Work floor of an assembly cell. Datum: midway between the outer front corners, 120 ahead of the stepped-back edge; x right, y rearward, mm.
- Tube frame below, 1,800 x 1,100. Its front steps back 120 between x ±550, at 45° out to ±670. M8 pads: (±820, 170), (±820, 800), (±620, 1,020), (±250, 200). Beams 50 wide at x ±400.
- Fixture feet on top, M8 from below: (±400, 170), (±400, 780).
- Lift hung below, M8: (±100, 440), (±100, 520). Its 20 mm rod passes (0, 480); it pushes down with up to 630 N.
- Sensor posts, M6 on 88 squares: (±730, 335), (±755, 590); cables 8 further out.
- I/O blocks below, M6: (±577, 405), (±577, 495).
- Front cover, M6: (±130, 168), (±490, 168), (±665, 72), (±820, 40). Cable clip: (-819, 500).
- Cable bushes, 56 mm: x -330, 120, 330 at y 705. Duct 50 x 60: (-822, 1,030).
- Under 60 kg; 2 a year.

Under 60 kg rules out steel: at 10 mm it would weigh 144 kg. Aluminium 6061 weighs about 50 kg. It is laser-cut, drilled in a jig and anodised.

The thickness comes from the fixings. It gives M6 threads 10 mm of depth, and an M8 countersink, 4.5 mm deep, still leaves 5.5 mm under the head. The lift's 630 N lands within a 750 x 880 mm field between beams. Taken at the middle of a simply supported plate, it makes a sag of about 0.0133 x 630 x 750² / 6.45 million = 0.7 mm, which is harmless for a lift.

The feet's screws are countersunk from below, because the deck lies flat on the beams there. The pad screws are countersunk from above, so the floor stays smooth. The lift's rod gets a 25 mm hole, the post cables 18 mm, and the duct a 44 x 54 mm opening inside its walls.

The part in CadQuery (millimetres):

```python
"""Deck."""

import cadquery as cq

SIDES = (-1, 1)
CLEAR = {3: 3.4, 4: 4.5, 5: 5.5, 6: 6.6, 8: 9, 10: 11, 16: 17.5}
SUNK_HEAD = 17.9  # ISO 10642 M8
WIDTH = 1800
DEPTH = 1100
P = 40  # slot profile, slot 8
DECK_T = 10
SIDE_X = WIDTH / 2
WALL_Y = DEPTH - P
DUCT_W = 50
DUCT_D = 60
DUCT_X = -822
RAIL_W = 50
RECESS, RECESS_X = 120, 550  # the front rail steps back at 45 degrees
PAD = 60
PADS = [(s * x, y) for s in SIDES for x, y in ((SIDE_X - RAIL_W - PAD / 2, 170), (SIDE_X - RAIL_W - PAD / 2, 800),
                                              (620, DEPTH - RAIL_W - PAD / 2), (250, RECESS + RAIL_W + PAD / 2))]
COVER_SCREWS = [(s * x, y) for s in SIDES for x, y in ((130, 168), (490, 168), (665, 72), (820, 40))]
STAND_AT = ((730, 335), (755, 590))
STAND_HOLES = 88
EYE_CABLE_X = 8
GROMMET_D = 18
TABLE_YS = (150, 800)
BEARER_YS = (TABLE_YS[0] + P / 2, TABLE_YS[1] - P / 2)
SUPPORT_X = 400
DECK_WAYS = [(-330, 705), (330, 705), (120, 705)]
WAY_D = 56
LIFT_Y = 480
SHELF_X = 110
HANGER_T = 20
HANGER_SCREWS = 40
PUSH_ROD_D = 20
IO_BLOCK, IO_SCREWS = (577, 450), 45
CLIP_SCREW = 16
TOOL_CLIP = (-835, 500)


def about(size, middle=0):
    """From and to of a size that is centred."""
    return middle - size / 2, middle + size / 2


def grid(dx, dy, x=0, y=0):
    """Four points, dx by dy apart."""
    return [(a, b) for a in about(dx, x) for b in about(dy, y)]


STANDS = [(s * x, y) for s in SIDES for x, y in STAND_AT]
EYE_WAYS = [(s * (x + EYE_CABLE_X), y) for s in SIDES for x, y in STAND_AT]
HANGER_X = SHELF_X - HANGER_T / 2
DUCT_Y = WALL_Y - DUCT_D / 2

edge = RECESS_X + RECESS
part = (
    cq.Workplane("XY")
    .polyline([(-SIDE_X, 0), (-edge, 0), (-RECESS_X, RECESS), (RECESS_X, RECESS), (edge, 0),
               (SIDE_X, 0), (SIDE_X, DEPTH), (-SIDE_X, DEPTH)])
    .close()
    .extrude(DECK_T)
    .edges("|Z")
    .fillet(5)
)

# countersunk for ISO 10642 M8, from above and from below
part = (
    part.copyWorkplane(cq.Workplane("XY", origin=(0, 0, DECK_T)))
    .pushPoints(PADS + grid(2 * HANGER_X, 2 * HANGER_SCREWS, 0, LIFT_Y))
    .cskHole(CLEAR[8], SUNK_HEAD, 90)
)
part = (
    part.copyWorkplane(cq.Workplane("YX"))
    .pushPoints([(y, s * SUPPORT_X) for s in SIDES for y in BEARER_YS])
    .cskHole(CLEAR[8], SUNK_HEAD, 90)
)

# M6 threads, drawn at the major diameter
threads = [p for x, y in STANDS for p in grid(STAND_HOLES, STAND_HOLES, x, y)]
threads += [(s * IO_BLOCK[0], IO_BLOCK[1] + k * IO_SCREWS) for s in SIDES for k in SIDES]
threads += [(TOOL_CLIP[0] + CLIP_SCREW, TOOL_CLIP[1]), *COVER_SCREWS]
part = (
    part.copyWorkplane(cq.Workplane("XY", origin=(0, 0, DECK_T)))
    .pushPoints(threads)
    .hole(6)
    .pushPoints([(0, LIFT_Y)])
    .hole(PUSH_ROD_D + 5)
    .pushPoints(DECK_WAYS)  # ways for tubes and cables
    .hole(WAY_D)
    .pushPoints(EYE_WAYS)
    .hole(GROMMET_D)
)

duct = (
    cq.Workplane("XY", origin=(DUCT_X, DUCT_Y, 0))
    .rect(DUCT_W - 6, DUCT_D - 6)
    .extrude(DECK_T)
    .edges("|Z")
    .fillet(6)
)

result = part.cut(duct)
```
